All the feed of a hand drill passes from its iron frame into the end of the turning spindle. This part sits between them.

- Datum: the flat bottom of a blind 8.00 mm bore in the frame.
- The spindle's tail, hardened steel, 7.96 mm in diameter, ends nominally 4 mm from the datum. Its end has a 2.4 mm centre hole and a 0.3 mm chamfer.
- Castings and shoulders vary, so the distance needed can be anything from 3.5 to 4.5 mm. It sets the depth of a gear mesh and must be right within 0.05 mm.
- Load 500 N, at up to 150 turns a minute, either way.
- Oil comes through a 2 mm hole centred 4.5 mm from the datum.
- The fitter drops it in from the open end of the bore.

Hardened steel turning under load wants a softer partner that survives scant oil, so the pad is phosphor bronze, turned from bar and faced on both sides.

It is a plain disc, 7.7 mm in diameter, which drops into the 8 mm bore with 0.3 mm to spare. The chamfers are 0.3 mm. Less the tail's centre hole, 35 mm² stays in contact, and 500 N gives 14 MPa.

The nominal thickness is 4 mm. Pads are made from 3.5 to 4.5 mm in steps of 0.1, so the fitter can always pick one within 0.05 mm of what the mesh needs. Even the thinnest cannot turn over in the bore: its diagonal is 8.2 mm, chamfers allowed for. The joint with the tail lies opposite the oil hole.

The model, in CadQuery:

```python
"""Thrust pad."""

import cadquery as cq

SEAT_EDGE = 0.3
PAD_D, PAD_T = 7.7, 4  # the feed passes from this pad to the hardened end of the tail

pad = (
    cq.Workplane("XY")
    .circle(PAD_D / 2)
    .extrude(PAD_T)
    .edges("%CIRCLE")
    .chamfer(SEAT_EDGE)
)

result = pad
```
